- Upright bearing at each end of a horse bit's mouthpiece, in which the cheek swivels. 800 a year.
- Datum: where the sleeve's axis crosses the bar's axis.
- Through it runs a polished 8 mm stainless rod.
- Stop faces on the rod lie 24 mm above and below the datum. The sleeve needs 1 to 2 mm of end play between them.
- The bar ends in a 9 mm spigot, welded to the sleeve's side at mid-height; its end is coped to suit.
- A curved brace swivels with the rod. Its surface comes within 7.5 mm of the axis at the lower stop face, and is further off above.
- Load: 430 N across the axis, or an 18 N·m couple that tilts the rod in the bore.
- It lies at the horse's lips, wet and without oil, and must stay bright.

The tilting couple asks for length. At 46.5 mm the bore's ends carry 18,000/46.5 = 387 N each, and 1.5 mm of end play remains between the stops.

Stainless 304 stays bright. I leave out a liner, as the movement is slow and occasional, but 304 can gall on 304 when dry, so wear is to be tested. I turn it from thick tube. The outside is 13 mm, so the wall is 2.3 mm, enough to take the bar's weld while the brace still passes.

Welding on one side pulls the tube, so the bore is drilled to its final 8.4 mm afterwards, with a stock drill. The 0.4 mm of clearance lets the rod turn dry and lets rinse water through.

The outer edges are rounded to 1 mm for the lips, which also gains room beside the brace. The bore has 0.3 mm chamfers at both ends, to lead the rod in.

CAD program (CadQuery, mm):

```python
"""Sleeve."""

import cadquery as cq

SLEEVE_D, SLEEVE_L, SLEEVE_EDGE = 13, 46.5, 1
SLEEVE_BORE, BORE_CHAMFER = 8.4, 0.3  # the rod swivels in it; the chamfer is at both ends

result = (
    cq.Workplane("XY", origin=(0, 0, -SLEEVE_L / 2))
    .circle(SLEEVE_D / 2)
    .circle(SLEEVE_BORE / 2)
    .extrude(SLEEVE_L)
    .faces("<Z or >Z")
    .edges(cq.selectors.RadiusNthSelector(-1))
    .fillet(SLEEVE_EDGE)
    .faces("<Z or >Z")
    .edges(cq.selectors.RadiusNthSelector(0))
    .chamfer(BORE_CHAMFER)
)
```
